When a rehabilitation device straightens a patient's hand, something must lift the four fingers from below; that is this part. It sits under the first finger bones, opposite a saddle whose padding is 22 mm long and 69 mm wide. Typical fingers are 17.5 mm thick and 19 mm apart, and the outer two lie 3.7 mm lower than the middle two. There will be 2 mm of foam between tray and skin.

A strap, 16 wide and 1.4 thick, hangs from two bars on the saddle, 75 mm apart, passes under the tray and carries it. It is tightened for fingers from 15 to 24 mm thick, and must not slip sideways or cut into the outer fingers. A single stiff finger can press down with 26 N. Keep it within 25 mm along the fingers so that they can bend. Yearly quantity: 30.

Fingers lie in an arch, so a flat tray would press on the outer two first. This one is a shallow roof with 11° slopes, 22 × 69 mm and 2.4 mm thick, which follows the 3.7 mm drop.

The strap carries it at two rounded heels, 32 mm each side of the middle. They turn the webbing upward on a 2.4 mm radius, close to the outer fingers but without a hard edge. Left sharp, the lower edges of the plate's two short sides, each 22 mm long, would stand 0.6 mm out of that round, and the webbing would bend over them. Both are therefore rounded to 1.5 mm, which brings them flush with the heels to 0.05 mm. With 1.8 mm, the heels' own upper edges would stand 0.2 mm proud of the plate. Two keepers underneath guide the strap through slots 16.5 mm wide, and it is glued at the heels so that the tray stays centred.

One middle finger with 26 N, 9.5 mm off centre, puts 17 N on the nearer heel. The plate then bends with 17 × 22.5 / 21 = 18 MPa, against about 48 for printed PA12. Keepers are closed loops, which printing makes without slides or a second piece.

CAD program (CadQuery, mm):

```python
"""Finger tray. The strap's middle passes through its two keepers and is glued to its heels."""

import math
import cadquery as cq

LOOP_L = 10
ARCH, GRIP_L, GRIP_W, SADDLE_T, TRAY_T, LINER_T = 11, 22, 69, 2.2, 2.4, 2
FINGER_STRAP_W = 16
HEEL_R, KEEPER_W, KEEPER_WALL = 2.5, 10, 1.6
EAVES_R = 1.5  # of the plate's lower edges, flush with the heels' round
STRAP_T = 1.4
STRAP_SLOT = 3
STRAP_PLAY = 0.5
FINGER_D = 17.5
ARCH_FALL, FINGER_ROOM = math.tan(math.radians(ARCH)), (FINGER_D + 2 * LINER_T) / math.cos(math.radians(ARCH))
UP = (True, True, False)
TRAY_DROP = SADDLE_T + FINGER_ROOM
TRAY_HEEL = (GRIP_W / 2 - HEEL_R, -TRAY_DROP - GRIP_W / 2 * ARCH_FALL - TRAY_T + HEEL_R - 0.6, HEEL_R)


def gable(top, thick, width=GRIP_W):
    """A section that follows the arch of the four fingers."""
    eaves = top - width / 2 * ARCH_FALL
    return (
        cq.Workplane("YZ")
        .polyline([(0, top), (-width / 2, eaves), (-width / 2, eaves - thick), (0, top - thick), (width / 2, eaves - thick), (width / 2, eaves)])
        .close()
    )


y, z, r = TRAY_HEEL
slot, floor = FINGER_STRAP_W / 2 + STRAP_PLAY / 2, z - r - STRAP_T - STRAP_PLAY / 2

outline = (
    cq.Workplane("XY", origin=(0, 0, -2 * TRAY_DROP))
    .box(GRIP_L, GRIP_W + 0.02, 2 * TRAY_DROP, centered=UP)  # a hair wider than the plate, so that corner and eaves rounds cross cleanly
    .edges("|Z")
    .fillet(1)
)
plate = (
    gable(-TRAY_DROP, TRAY_T)
    .extrude(GRIP_L / 2, both=True)
    .edges("|X")
    .edges("<Z")
    .fillet(EAVES_R)  # the strap turns upward here
    .intersect(outline)
)

heels = (
    cq.Workplane("XY", origin=(0, 0, z - r))
    .pushPoints([(0, y), (0, -y)])
    .box(2 * (slot + KEEPER_WALL), 2 * r - 0.02, LOOP_L, centered=UP)
    .edges("|X")
    .fillet(r - 0.1)
)
keepers = (
    cq.Workplane("XY", origin=(0, 0, floor - KEEPER_WALL))
    .pushPoints([(0, y / 2), (0, -y / 2)])
    .box(2 * (slot + KEEPER_WALL), KEEPER_W, 2 * LOOP_L, centered=UP)
    .edges("|X")
    .fillet(1)
)
strap_slot = cq.Workplane("XY", origin=(0, 0, floor)).box(2 * slot, y + 2 * KEEPER_W, STRAP_SLOT, centered=UP)
tray = (
    heels.union(keepers)
    .cut(strap_slot)
    .cut(gable(2 * LOOP_L - TRAY_DROP - TRAY_T / 2, 2 * LOOP_L).extrude(GRIP_L, both=True))
    .union(plate)
)

result = tray
```
